Between the lever and the piston of a bicycle brake we need a rod that pushes and also sets the lever's reach.

Measure from the centre of the piston's seat, a spherical socket of 6.2 mm. The lever end is a swivelling steel barrel, 10 mm in diameter, with an M4 x 0.7 thread right through it. Its centre is 25 mm from the seat with the reach out and 22.2 mm with it wound in. A washer with a 4.6 mm hole is slipped over the rod from the lever end; it must then keep the rod from falling out, and the rod tilts about 2° in it. The mechanic turns the rod with a key through a 4.4 mm hole behind the barrel.

Worst push is 2.9 kN. Damp surroundings; 100,000 a year.

It is a ball-ended screw, so it is cold-headed from 23MnB4 bolt steel with a rolled thread. 2.9 kN on the 8.8 mm² of an M4 thread is about 330 MPa, which bolt steel carries once it is hardened and tempered to class 8.8, with a yield point of 640 MPa.

The ball is 6 mm. It rolls in the 6.2 mm socket as the rod tilts, and it cannot pass the washer's 4.6 mm hole.

The rod ends 26.3 mm from the ball's centre. With the reach out that leaves 6.3 mm of thread in the barrel, over one and a half diameters, and winding in only adds to it. The thread covers the last 14 mm. Nearer the ball the rod stays at the blank's 3.5 mm, which leaves 0.5 mm all round in the washer for the tilt.

A 2 mm hexagon socket, 2 mm deep, is broached into the tail over a drilled hole. Its key passes the 4.4 mm opening.

With a plain thread nothing would keep the reach where the mechanic sets it: the ball turns freely in its seat, and shaking can turn a plain thread in the barrel. So the rod has a dry locking patch of nylon within the last 6 mm of its thread, which is in the barrel at every reach. The patch grips by friction and doesn't set like a glue, so the key can still turn the rod. It goes on after tempering, whose heat would destroy it.

CAD program (CadQuery, mm):

```python
"""Pushrod."""

from math import cos, radians, tan
import cadquery as cq

POINT = tan(radians(31))  # depth of a drill's point for each mm of radius
ROD_TAIL = -6.3
ROD_BALL_D = 6
ROD_BALL_Y = 20


def turned(profile):
    """A solid of revolution about z from (radius, z) points."""
    return cq.Workplane("XZ").polyline(profile).close().revolve(360, (0, 0), (0, 1))


def screw_profile(d, pitch, start, end):
    """Above the thread the neck stays at the blank's size."""
    neck = (d - 0.65 * pitch) / 2
    return [(0, start), (neck - 0.3, start), (d / 2, start + 0.6), (d / 2, end), (neck, end), (neck, 0), (0, 0)]


def drilled(z, d, depth):
    """What a drill takes out, going up from z."""
    r = d / 2
    return turned([(0, z - 0.5), (r, z - 0.5), (r, z + depth), (0, z + depth + r * POINT)])


ROD_L = ROD_BALL_Y - ROD_TAIL
ROD_THREAD = (4, 0.7, -ROD_L, 14 - ROD_L)  # with a nylon locking patch within 6 mm of the tail
SOCKET = 2  # across flats

socket = (
    cq.Workplane("XY", origin=(0, 0, -ROD_L))
    .polygon(6, SOCKET / cos(radians(30)))
    .extrude(2)
)

result = (
    turned(screw_profile(*ROD_THREAD))
    .cut(socket)
    .union(cq.Workplane("XY").sphere(ROD_BALL_D / 2))
    .cut(drilled(-ROD_L, d=2, depth=2.8))
)
```
